This hollow link, 400 a year, joins a robot's roll reducer to the wrist half of its forearm, in flour dust and splashes (IP54), and bears 72 N m of roll torque and about 60 N m of bending. Distances run along the roll axis from the reducer's output face, which is 70 mm across with twelve M3 threads on a 62 mm circle: the fixed elbow ends at 19 mm; a seal sleeve of 80 mm bore sits from 6.5 to 20.5 mm; the wrist half meets it at 105 mm, with a 72 mm pilot, M6 screws 25.5 mm sideways and 34 mm up and down, and a 6 mm dowel 44.5 mm below. The roll axis is zeroed with a gauge in two facing notches; the elbow's is 7 mm wide and 5 mm deep in its front face, straight above the axis, with its root 53 mm up. A central cable tube has a 22 mm pilot and three M3 screws on a 34 mm circle, and covers lie 50 mm out on both sides, with M3 screws at 27 mm (±43 high) and 98 mm (±44.5 high).

A box section resists roll and bending with little weight, so I cast it in A356 over a sand core, with 6.5 mm walls above and below and a section 102 to 106 mm deep.

The rear end is an 80 mm nose for the seal sleeve. It reaches 3 mm past the output face, and a 70 mm bore in it centres the link on the reducer. Ahead of that an 8 mm web takes the twelve M3 screws, the tube's 22 mm bore and its three threads. The screws are driven from the front through the open 72 mm bore, which then takes the wrist half's pilot. The box starts at 20.5 mm, 1.5 mm clear of the elbow, and its rear face has the other zeroing notch, with its root 47 mm up.

Openings of about 57 by 71 mm in both sides hold the core and let the sand out. The covers close them, on faces milled at 50 mm. I don't count on the covers for strength: along the openings the walls above and below carry the roll torque by bending sideways. 72 N m over 95 mm is 760 N in each, which makes 760 x 57 / 2 = 21 700 N mm, or 2 MPa in a wall 100 mm wide and 6.5 mm thick. The front face has the reamed dowel hole, and M6 threads that run right through its 13 mm wall.

The part in build123d (millimetres):

```python
"""Forearm collar. x runs forward along the roll axis, y sideways and z up; the reducer's output face lies at x = 103."""

import math
from dataclasses import dataclass
from functools import cache
from types import SimpleNamespace as Sizes
from build123d import *

def polar(radius, angle, centre=(0, 0)):
    return (centre[0] + radius * math.cos(math.radians(angle)), centre[1] + radius * math.sin(math.radians(angle)))


def bolt_circle(d, count, start=0, centre=(0, 0)):
    return [polar(d / 2, start + 360 * k / count, centre) for k in range(count)]


def both_sides(points):
    """Points, followed by their mirror images across the first coordinate's axis in reverse order."""
    return [*points, *[(u, -v, *rest) for u, v, *rest in points[::-1] if v]]


FOREARM_LENGTH = 470
J5_AT = (FOREARM_LENGTH, 0)
DRAFT = 2
STOCK = 2.5
LEAD = 0.5
PITCH = {3: 0.5, 4: 0.7, 5: 0.8, 6: 1, 8: 1.25, 10: 1, 16: 1.5}
CLEAR = {3: 3.4, 4: 4.5, 5: 5.5, 6: 6.6, 8: 9}
ORIGIN = Sizes(notch=7, deep=5, pin=3, plug=4, J1=92.5, J2=(73, 150), J4=(53, 47), tick=(30, 2, 0.5))  # gauge notches and pin holes at which the axes are zeroed
J4_GEAR = Sizes(d=90, thick=17, long=28, pcd=83, count=8, screw=3, out_d=70, out_holes=bolt_circle(62, 12, 15), out_screw=3, out_deep=10, wave=51,
                shaft=30, bore=21, housing=8, tail=20, tail_holes=bolt_circle(25.5, 4, 45), ring=None)
ELBOW = Sizes(d=116, half=62.5, rear=-52, front=122, wall=5.5, cover_high=22, cover_screws=[(y, z) for y in (-39, 39) for z in (-20, 85)],
              web=29, bulkhead=67, seat=75, motor=38, plate=4, belt=52.3, plate_holes=[(-32.5, 14), (-32, 66), (32, 66)], clip_x=-30, clip=(-37, 40), plug=(106, -24), plug_seat=104.5)
FOREARM = Sizes(start=ELBOW.front + 1.5, joint=208, seam=50, face=62, panel_face=69, crown=2.5, gap=39.5, crotch=388, wall=6.5, cover_wall=3.6, seat=54.5,
                rim=[(*J5_AT, 48), (345, 2, 52), (60, 0, 47), (345, -2, 52)], panel=[(FOREARM_LENGTH + 2, 0, 32), (285, 0, 35)],
                screws=both_sides([(215, 45), (345, 48), (FOREARM_LENGTH, 42.5), (FOREARM_LENGTH + 42.5, 0)]),
                motor=40, plate=4, plate_holes=both_sides([(-12, 31), (12, 31)]), gear=44, cap=53.5, belt=54.3,
                lid=(34, 51), lid_thick=4, lid_screws=both_sides([(-20, 45), (20, 45)]), ports=52, socket=(252, 16), air=[(322, 4), (322, 22)], clip_y=8, clip=(232, -13))
COLLAR = Sizes(nose=100, d=80, sleeve=14, web=111, room=72, screws=both_sides([(130, 43), (201, 44.5)]), bolts=both_sides([(-25.5, 34), (25.5, 34)]),
               tube_screws=bolt_circle(34, 3, 90))
FORK_JOINT = Sizes(seat=FOREARM.joint + 11, stock=2, floor=18, band=(23, 45), washer=12, washer_thick=1.6, dowel=6, dowel_long=16, dowel_at=(0, -44.5))
ADD, CUT, KEEP = Mode.ADD, Mode.SUBTRACT, Mode.INTERSECT
AXES = {"X": Vector(1, 0, 0), "Y": Vector(0, 1, 0), "Z": Vector(0, 0, 1)}


def level(axis, at):
    """The sketch plane across an axis. Its coordinates are (y, z), (x, z) or (x, y)."""
    return {"X": Plane.YZ.offset(at), "Y": Plane.XZ.offset(-at), "Z": Plane.XY.offset(at)}[axis]


def sign(way):
    return -1 if way[0] == "-" else 1


def seat(way, at, centre=(0, 0), turn=0):
    """A place on a face that looks along way, with z out of that face."""
    plane = level(way[1], at)
    return Plane(plane.from_local_coords(centre), plane.x_dir, AXES[way[1]] * sign(way)).location * Rot(0, 0, turn)


def disc(d, centre=(0, 0)):
    return Face(Wire.make_circle(d / 2, Plane((*centre, 0))))


def hull(circles, grow=0):
    """The taut outline round circles (u, v, radius), which are listed anticlockwise."""
    rounds = [(Vector(u, v), r + grow) for u, v, r in circles]
    pairs = list(zip(rounds, rounds[1:] + rounds[:1]))
    leave = [math.atan2((b - a).Y, (b - a).X) - math.acos((r - s) / (b - a).length) for (a, r), (b, s) in pairs]
    edges = []
    for k, ((a, r), (b, s)) in enumerate(pairs):
        sweep = (leave[k] - leave[k - 1]) % math.tau
        rays = [Vector(math.cos(t), math.sin(t)) for t in (leave[k] - sweep, leave[k] - sweep / 2, leave[k])]
        edges += [Edge.make_three_point_arc(*(a + ray * r for ray in rays)), Edge.make_line(a + rays[2] * r, b + rays[2] * s)]
    return Face(Wire(edges))


def outline(corners):
    """A polygon through corners (u, v) or (u, v, radius)."""
    points, runs = [Vector(*c[:2]) for c in corners], []
    for k, (corner, p) in enumerate(zip(corners, points)):
        if len(corner) < 3:
            runs.append([p])
            continue
        back, on = (points[k - 1] - p).normalized(), (points[(k + 1) % len(points)] - p).normalized()
        half, r = math.acos(back.dot(on)) / 2, corner[2]
        runs.append([p + back * (r / math.tan(half)), p + (back + on).normalized() * (r / math.sin(half) - r), p + on * (r / math.tan(half))])
    edges = []
    for run, following in zip(runs, runs[1:] + runs[:1]):
        edges += [Edge.make_three_point_arc(*run)] if len(run) == 3 else []
        edges.append(Edge.make_line(run[-1], following[0]))
    return Face(Wire(edges))


def oblong(u0, u1, v0, v1, r=0, grow=0):
    corners = [(u0 - grow, v0 - grow), (u1 + grow, v0 - grow), (u1 + grow, v1 + grow), (u0 - grow, v1 + grow)]
    return outline([(*c, r + grow) if r else c for c in corners])


def slot(a, b, width):
    return hull([(*a, width / 2), (*b, width / 2)])


def prism(sketch, axis, a, b, mode=ADD):
    """Extrudes a sketch from a to b along an axis."""
    extrude(level(axis, min(a, b)) * sketch, abs(b - a), dir=AXES[axis], mode=mode, clean=False)


def lofted(axis, sections, mode=ADD, ruled=False):
    """Lofts through sections (place on the axis, sketch)."""
    add(Solid.make_loft([(level(axis, at) * sketch).outer_wire() for at, sketch in sections], ruled), mode=mode, clean=False)


def chamfered(profile):
    """The points (radius, z) of a turned profile whose corners are (diameter, z) or (diameter, z, chamfer)."""
    corners, points = [Vector(c[0] / 2, c[1]) for c in profile], []
    for k, (corner, p) in enumerate(zip(profile, corners)):
        beside = (corners[k - 1], corners[(k + 1) % len(corners)])
        points += [p + (q - p).normalized() * corner[2] for q in beside] if len(corner) > 2 else [p]
    return [(p.X, p.Y) for p in points]


def lean(high):
    return abs(high) * math.tan(math.radians(DRAFT))


def tapered(axis, sketch, root, top, mode=ADD):
    """A drafted prism; sketch(grow) is its outline, at size at the root."""
    lofted(axis, [(root, sketch(0)), (top, sketch(-lean(top - root)))], mode)


def parted(sketch, half, mode=ADD):
    """A prism along y with draft to both sides of the parting, y = 0."""
    lofted("Y", [(y, sketch(-0.6 * lean(y))) for y in (-half, 0, half)], mode, ruled=True)


def spun(profile):
    return Solid.revolve(Plane.XZ * outline(chamfered(profile)), 360, Axis.Z)


@dataclass
class Pocket:
    """A milled floor that looks along way, cut from deep above it. A face that is cast with stock on it says so; a fit has finished walls and a lead-in."""
    name: str
    way: str
    floor: float
    sketch: Face
    deep: float = 6
    stock: bool = False
    fit: bool = False

    def tools(self):
        at = lambda high: level(self.way[1], self.floor + sign(self.way) * high)
        room = Solid.extrude(at(0) * self.sketch, AXES[self.way[1]] * sign(self.way) * self.deep)
        if not self.fit:
            return [room]
        wall = self.sketch.outer_wire()
        return [room + Solid.make_loft([at(self.deep - LEAD) * wall, at(self.deep) * wall.offset_2d(LEAD)], True)]


@dataclass
class Bore:
    """Round seats or counterbores from top down to floor. A fit is H7, and has a lead-in."""
    name: str
    way: str
    d: float
    top: float
    floor: float
    centres: tuple = ((0, 0),)
    fit: bool = False

    def tools(self):
        deep = abs(self.top - self.floor)
        mouth = [(self.d, -LEAD), (self.d + 2 * LEAD, 0)] if self.fit else [(self.d, 0)]
        return [seat(self.way, self.top, c) * spun([(0, -deep), (self.d, -deep), *mouth, (0, 0)]) for c in self.centres]


@dataclass
class Spigot:
    """A pilot with a lead-in, left standing on a face that is milled out to the diameter clear."""
    name: str
    way: str
    d: float
    top: float
    floor: float
    clear: float

    def tools(self):
        deep = abs(self.top - self.floor)
        return [seat(self.way, self.top) * spun([(self.d, -deep), (self.clear, -deep), (self.clear, 6), (0, 6), (0, 0), (self.d, 0, LEAD)])]


@dataclass
class Holes:
    """Drilled, tapped or reamed holes, good to deep under top."""
    name: str
    way: str
    d: float
    top: float
    deep: float
    centres: list
    kind: str = "drill"

    @property
    def drill(self):
        """The drill's diameter, and how deep it goes at full size."""
        if self.kind == "tap":
            return round(self.d - PITCH[self.d] + 0.01, 1), self.deep + 2 * PITCH[self.d]
        return (self.d - (0.2 if self.d < 13 else 0.5), self.deep + 1) if self.kind == "ream" else (self.d, self.deep)

    def tools(self):
        d, deep = self.drill
        step = [(d, -deep), (d, -self.deep)] if d < self.d else []
        hole = spun([(0, -deep - 0.3 * d), *step, (self.d, -self.deep), (self.d, 0), (0, 0)])
        return [seat(self.way, self.top, c) * hole for c in self.centres]


def tapped(*sizes):
    return Holes(*sizes, kind="tap")


def faced(name, way, floor, *bounds):
    return Pocket(name, way, floor, oblong(*bounds, grow=40), stock=True)


def origin_notch(way, face, root, angle, centre=(0, 0)):
    """One of two notches that face each other across a joint, and take a gauge when it stands at zero."""
    return Pocket("origin notch", way, face - sign(way) * ORIGIN.deep, slot(*(polar(root + k * ORIGIN.notch, angle, centre) for k in (0.5, 1.5)), ORIGIN.notch), ORIGIN.deep)


def machine(cuts):
    for cut in cuts:
        add(cut.tools(), mode=CUT, clean=False)


@dataclass
class Casting:
    """The outside of a casting, and the cores that hollow it."""
    skin: Part
    cores: tuple = ()


def crowned(sketch, half):
    """A body along y that is fullest at the parting, and rounded there; sketch(t) is its section, from 0 in the middle to 1 at the ends."""
    return Solid.make_loft([(level("Y", half * k / 7) * sketch(abs(k) / 7)).outer_wire() for k in range(-7, 8)])


J4_OUT = ELBOW.seat + J4_GEAR.long


def forearm_body(start, end, half=FOREARM.seam + 1, inset=0):
    add(crowned(lambda t: hull(FOREARM.rim, FOREARM.crown * (1 - t * (1 + t) / 2) - inset), FOREARM.seam))
    prism(oblong(start, end, -90, 90), "Y", -half, half, KEEP)


def collar_skin():
    with BuildPart() as skin:
        forearm_body(FOREARM.start, FOREARM.joint)
        prism(disc(COLLAR.d + 2 * STOCK), "X", COLLAR.nose, FOREARM.start + 1)
    return skin.part


def collar_core():
    """The room inside the collar."""
    with BuildPart() as core:
        forearm_body(FOREARM.start + 9, FOREARM.joint - 13, FOREARM.seam - 8, FOREARM.wall)
        prism(disc(COLLAR.room - 2 * STOCK), "X", COLLAR.web + STOCK, FOREARM.joint + 30)
        parted(lambda g: oblong(100, FOREARM.joint + 26, -70, 70, 0, g), 60, KEEP)
        for side in (1, -1):
            tapered("Y", lambda g: oblong(FOREARM.start + 12, FOREARM.joint - 15, -36, 36, 8, g), side * 38, side * 70)
    return core.part


@cache
def collar_casting():
    return Casting(collar_skin(), [collar_core()])


COLLAR_CUTS = [
    faced("joint face", "+X", FOREARM.joint, -50, 50, -55, 55),
    Bore("pilot for the fork", "+X", COLLAR.room, FOREARM.joint, FOREARM.joint - 14, fit=True),
    Bore("seat of the output screws", "+X", COLLAR.room - 1, FOREARM.start + 10, COLLAR.web),
    tapped("fork", "+X", 6, FOREARM.joint, 15, COLLAR.bolts),
    Holes("fork dowel", "+X", FORK_JOINT.dowel, FOREARM.joint, FORK_JOINT.dowel_long / 2, [FORK_JOINT.dowel_at], "ream"),
    faced("nose", "-X", COLLAR.nose, -45, 45, -45, 45),
    Spigot("seat of the seal sleeve", "-X", COLLAR.d, COLLAR.nose, FOREARM.start, 170),
    origin_notch("-X", FOREARM.start, ORIGIN.J4[1], 90),
    Bore("J4 output seat", "-X", J4_GEAR.out_d, COLLAR.nose, J4_OUT, fit=True),
    Bore("cable tube seat", "-X", 22, J4_OUT, COLLAR.web + 4, fit=True),
    Holes("J4 output", "-X", CLEAR[J4_GEAR.out_screw], J4_OUT, 12, J4_GEAR.out_holes),
    tapped("cable tube", "-X", 3, J4_OUT, 12, COLLAR.tube_screws),
    *[cut for way in ("+Y", "-Y") for y in [sign(way) * FOREARM.seam] for cut in (
        faced("cover face", way, y, FOREARM.start, FOREARM.joint, -55, 55), tapped("cover", way, 3, y, 7, COLLAR.screws))],
]
casting = collar_casting()
cuts = COLLAR_CUTS

with BuildPart() as piece:
    add(casting.skin)
    for core in casting.cores:
        add(core, mode=CUT, clean=False)
    machine(cuts)

result = piece.part
```
